- Carries the front roller of a floor robot and swivels freely under its belly.
- Datum: the swivel axis, Z = 0 at the flat belly; floor at Z −8.5.
- Roller: a barrel 22 mm across, 14 wide, turning on a 3 mm steel pin 24 long.
- Stem: 4 mm steel, fixed in this part, turning in the chassis. Its head, 6.8 across and 1.3 high, seats at Z 14.2, facing down.
- Chassis well: radius 21.2, roof at Z 21.1. Its front edge lies at Z 4.8, where the belly slopes up ahead.
- Sills up to 15 mm must slide under without meeting an upright face.
- Load: 8 N standing, 43 N if the robot is set down on its nose.
- Unlubricated, among hair and damp dust; 60,000 a year.

The fork rubs on the chassis roof all its life without grease, so it is acetal. The material also grips the pressed stem and pin.

The roller's pin sits 7.5 mm behind the swivel axis, so the roller trails by itself. Its slot is 15 mm wide at the mouth and narrows upward by its draft, leaving at least 0.3 mm each side of the roller, and is open to the rear.

Outside, the fork is a bowl. Its cone rises at about 40° from a foot of radius 8.5, 4 mm over the floor, to radius 20 at Z 5. There it meets the belly's slope, so a sill finds a ramp when the robot drives forward and the roller trails. Radius 20 leaves 1.2 mm to the well.

The walls are 1.8 mm, thinning to 1.5 at the bowl's top edge, with solid blocks round the pin. With 4.5 mm of pin held on each side, 43 N presses the acetal with only 1.6 MPa. The holes are 2.94 and 3.92 mm for press fits. A small boss at Z 21 is all that touches the roof, which keeps friction low.

CAD program (CadQuery, mm):

```python
"""Caster fork."""

import cadquery as cq

DRAFT = 0.7
TRAIL = 7.5
CASTER_Z = 2.5
CASTER_D = 22
CASTER_B = 14
FORK_R, FORK_FOOT_R, FORK_Z, FORK_RIM_Z = 20, 8.5, -4.5, 5   # its cone carries on the belly's ramp, so a sill meets no upright face
FORK_HOOD_Z = 14.2
FORK_TOP = 21
STEM_D = 4


def fork_bowl(inset=0):
    return (
        cq.Workplane("XZ")
        .polyline([
            (0, FORK_Z + inset),
            (FORK_FOOT_R - inset / 3, FORK_Z + inset),
            (FORK_R - inset, FORK_RIM_Z + inset / 2),
            (FORK_R - 0.2 - inset * 0.8, FORK_HOOD_Z + 1.8 + inset),
            (0, FORK_HOOD_Z + 1.8 + inset),
        ])
        .close()
        .revolve(360, (0, 0, 0), (0, 1, 0))
    )


def fork_slot(wall=0):
    x0, x1 = -25, CASTER_D / 2 - TRAIL + 1
    profile = (
        cq.Sketch()
        .rect(x1 - x0 + 2 * wall, CASTER_B + 1 + 2 * wall)
        .vertices()
        .fillet(1.5 + wall)
        .reset()
    )
    return (
        cq.Workplane("XY", origin=((x0 + x1) / 2, 0, FORK_Z - 1))
        .placeSketch(profile)
        .extrude(FORK_HOOD_Z + wall - (FORK_Z - 1), taper=DRAFT)
    )


def make_caster_fork():
    axle_rib = (
        cq.Workplane("XY", origin=(-TRAIL, 0, FORK_Z))
        .rect(5, 40)
        .extrude(CASTER_Z + 3 - FORK_Z, taper=DRAFT)
        .intersect(fork_bowl(0.9))
    )
    stem_boss = (
        cq.Workplane(cq.Plane(origin=(0, 0, FORK_TOP), xDir=(1, 0, 0), normal=(0, 0, -1)))
        .circle(8.4 / 2)
        .extrude(FORK_TOP - (FORK_HOOD_Z + 1), taper=-0.6)
    )
    axle_hole = (
        cq.Workplane("XZ")
        .moveTo(-TRAIL, CASTER_Z)
        .circle(2.94 / 2)
        .extrude(25, both=True)
    )
    stem_hole = cq.Workplane("XY").circle((STEM_D - 0.08) / 2).extrude(FORK_TOP)

    return (
        fork_bowl()
        .cut(fork_bowl(1.8))
        .union(fork_slot(1.8).intersect(fork_bowl()))
        .union(axle_rib)
        .union(stem_boss)
        .cut(fork_slot())
        .cut(axle_hole)
        .cut(stem_hole)
    )


result = make_caster_fork()
```
